This is the structural part of a plier handle, two per tool, 40,000 a year. Datum: the front rivet, x toward the handle's end, z toward the palm.

It fits over a hardened lever tail, 3 mm thick, that reaches from z = −5.6 to 5.5 at the datum, rises 4° and ends at x = 23. Two 4 mm rivets go through both, at (0, 0) and (19, 1.3). From x = 32 back it gets a soft cover, 1.2 mm thick, and there the hand needs at least 90 mm of rounded hold, some 20 to 25 mm wide with its cover.

The palm presses with 300 N toward −z, usually centred at x = 83 and at worst at x = 115. Stay above z = −7: the fingers need the space between the handles. Low weight matters, since the tool is held overhead in damp and dirt.

A hollow trough gives the palm width without the weight of a solid handle. I press it from 1.5 mm S355 sheet. The round back faces the palm, and the open side faces the other handle.

At the front it is pinched to a neck 3.2 mm wide inside, which holds the 3 mm tail upright. Behind the tail the back radius grows to 9.6 mm, and the end is closed and round.

With the hand far out, the rear rivet carries 300 × 115 / 19 = 1800 N. On two 1.5 mm walls that is 150 MPa in bearing. The tightest place is the section through the rear rivet's holes, where the shell still carries the whole bending moment, 300 × (115 − 19) = 28,800 N·mm. I estimate 325 MPa at the rim there against 355 at yield, to be tested.

The neck's walls are parallel. Behind it they open, by up to 9° at the end, which helps the shell off the punch. The rivet holes are pierced from the side after forming, which keeps them in line. Blackening finishes it.

CAD program (FreeCAD, mm):

```python
"""Handle shell."""

import FreeCAD as App
import Part
from FreeCAD import Vector
from math import cos, radians, sin, tan

PLATE = 3
RIVET_PLAY = 0.1
NECK_PLAY = 0.2
HANDLE_RIVET_D, REAR_RIVET = 4, (19, 1.3)
SHEET = 1.5
NECK_FRONT, NECK_END, NECK_SLOPE = -4, 23, 4
NECK_BACK, NECK_RIM = 8.6, -5.6
NECK_HALF = (PLATE + NECK_PLAY) / 2 + SHEET
MOUTH, RIM = 32, -3.4
TROUGH = [(26, 10.5, 3.3, 0.5), (32, 11.3, 4.2, 1.5), (42, 12.9, 6.3, 3), (55, 14.3, 8.3, 5), (70, 14.6, 9.3, 6),
          (85, 14.1, 9.6, 6), (100, 12.8, 9.5, 7), (113, 10.8, 9.4, 8), (124, 8.6, 9.4, 9)]  # x, back, radius, draft
END_TILT = 10


def polar(radius, angle):
    return radius * cos(radians(angle)), radius * sin(radians(angle))


def neck(x, level):
    """Height at x of a line that rises with the shell's neck."""
    return level + x * tan(radians(NECK_SLOPE))


def rounded(corners):
    """A block across the handle from corners (x, z, radius), the last one sharp."""
    points = [Vector(x, -30, z) for x, z, radius in corners]
    edges = []
    last = points[-1]
    for i, (x, z, radius) in enumerate(corners):
        corner = points[i]
        if not radius:
            edges.append(Part.LineSegment(last, corner).toShape())
            last = corner
            continue
        back = (points[i - 1] - corner).normalize()
        ahead = (points[i + 1] - corner).normalize()
        half = back.getAngle(ahead) / 2
        reach = radius / tan(half)
        start, end = corner + back * reach, corner + ahead * reach
        middle = corner + (back + ahead).normalize() * (radius / sin(half) - radius)
        edges.append(Part.LineSegment(last, start).toShape())
        edges.append(Part.Arc(start, middle, end).toShape())
        last = end
    return Part.Face(Part.Wire(edges)).extrude(Vector(0, 60, 0))


NECK_ROWS = [(x, neck(x, NECK_BACK), NECK_HALF, 0) for x in (NECK_FRONT - 10, NECK_END)]
SHELL_SIDE = [(NECK_FRONT, neck(NECK_FRONT, NECK_RIM), 2.5), (MOUTH, RIM, 100),
              (150, RIM, 0), (150, 30, 0), (NECK_FRONT - 3, 30, 0)]
TROUGH_FOOT = -12


def u_section(x, back, radius, draft, grow, tilt=0, half=False):
    """Section across a handle: a round back, and walls that open toward the rim."""
    top = radius + grow
    shoulder_x, shoulder_y = polar(top, draft)
    depth = back - radius - TROUGH_FOOT
    foot = shoulder_x + (depth + shoulder_y) * tan(radians(draft))

    def point(across, up):
        return Vector(x + up * sin(radians(tilt)), across, back - radius + up * cos(radians(tilt)))

    shoulder = point(-shoulder_x, shoulder_y)
    if half:
        arc = Part.Arc(shoulder, point(*polar(top, 135 - draft / 2)), point(0, top))
        walls = [point(0, top), point(0, -depth), point(-foot, -depth), shoulder]
    else:
        arc = Part.Arc(shoulder, point(0, top), point(shoulder_x, shoulder_y))
        walls = [point(shoulder_x, shoulder_y), point(foot, -depth), point(-foot, -depth), shoulder]
    return Part.Wire([arc.toShape()] + Part.makePolygon(walls).Edges)


def trough(grow):
    """The solid that the shell's outer face bounds, grown by so much, down past the rim."""
    sections = [u_section(*row, grow) for row in NECK_ROWS + TROUGH[:-1]]
    sections.append(u_section(*TROUGH[-1], grow, END_TILT))
    x, back, radius, draft = TROUGH[-1]
    axis = Vector(sin(radians(END_TILT)), 0, cos(radians(END_TILT)))
    end = Part.Face(u_section(*TROUGH[-1], grow, END_TILT, half=True)).revolve(
        Vector(x, 0, back - radius), axis, 180)
    front = Part.makeLoft(sections[:2], True, False, False, 8)
    body = Part.makeLoft(sections[1:], True, False, False, 8)
    return front.fuse(body).fuse(end)


def make_handle_shell():
    side = rounded(SHELL_SIDE)
    for x, z in [(0, 0), REAR_RIVET]:
        side = side.cut(Part.makeCylinder((HANDLE_RIVET_D + RIVET_PLAY) / 2, 60, Vector(x, -30, z), Vector(0, 1, 0)))
    return trough(0).cut(trough(-SHEET)).common(side)


result = make_handle_shell()
Part.show(result)
```
